A flow screw is turned by a thumbwheel under the nose of a wax dispenser. Unscrewed too far, it would drop out and let hot wax follow, so it needs an end stop.

- Datum: the screw's axis at the nose's underside; x sideways, mm.
- The screw's 8 mm shank comes down through a 9 mm hole in the nose and must stop level with the underside. Its 6 mm stem goes on down to the wheel and must turn freely.
- Two M4 screws, which also hold the valve, come up through the nose at x = ±15.
- The thumbwheel is 20 in diameter. At its highest its top is 1.75 below the nose.
- The nozzle's hole in the nose begins 15.5 in front of the axis.
- Load: 265 N downward, from a 300 N mm twist against the stop (30 N at the wheel's rim) at a friction of 0.15. The shank's O-ring takes up to 45 N mm besides.
- It is exposed, and wiped daily with ethanol and wax remover.
- Yearly need: 300.

The thumbwheel leaves only 1.75 under the nose, which decides the thickness. At 1.2 the wheel clears the strip by 0.55; at 1.5 it would clear by 0.25, little for a wheel set by hand.

It is a flat strip of 42 x 22, laser cut from full-hard 301 stainless and tumbled, so there is no paint for the shank to wear off or the cleaner to lift. It shares the valve's two M4 screws, through 4.5 holes 30 apart, and needs no fixings of its own.

The middle hole is 6.4. The 6 mm stem turns in it freely, while the 8 mm shank lands on a ledge 0.8 wide all round.

The strip is weakest across that hole, where 22 - 6.4 = 15.6 of width remains. Taken as a beam with free ends, it sees 265 x 30 / 4 = 1990 N mm, and 1990 / (15.6 x 1.2² / 6) = 530 MPa. Full-hard 301 yields at about 965 MPa, so a firm twist doesn't bend it for good.

It needs both the width and the hard steel. Soft 304 yields at about 205 MPa, and fully clamped ends would only halve the stress. A strip 14 wide would see 1990 / (7.6 x 1.2² / 6) = 1090 MPa, too much even for the hard steel. At 22 the front edge lies 11 from the axis, 4.5 short of the nozzle's hole.

The model, in FreeCAD:

```python
"""Keeper. The origin is the nozzle's axis at the nose's underside; the flow screw's axis is at y = 24, behind it."""

import FreeCAD as App
import Part
from FreeCAD import Vector

M4_HOLE = 4.5
VALVE_W = 40
THROTTLE_Y = 24
VALVE_SCREWS = [(-15, THROTTLE_Y), (15, THROTTLE_Y)]
STEM_D = 6
KEEPER_T = 1.2  # full-hard 301 stainless; soft 304 would bend

width = VALVE_W + 2
height = 22

plate = Part.makeBox(
    width, height, KEEPER_T, Vector(-width / 2, THROTTLE_Y - height / 2, -KEEPER_T)
)
corners = [
    e
    for e in plate.Edges
    if abs(e.Vertexes[0].Z - e.Vertexes[1].Z) > KEEPER_T / 2
]
plate = plate.makeFillet(3, corners)

holes = [
    Part.makeCylinder(STEM_D / 2 + 0.2, KEEPER_T + 2, Vector(0, THROTTLE_Y, -KEEPER_T - 1))
]
for x, y in VALVE_SCREWS:
    holes.append(Part.makeCylinder(M4_HOLE / 2, KEEPER_T + 2, Vector(x, y, -KEEPER_T - 1)))

keeper = plate.cut(holes)

result = keeper
Part.show(result)
```
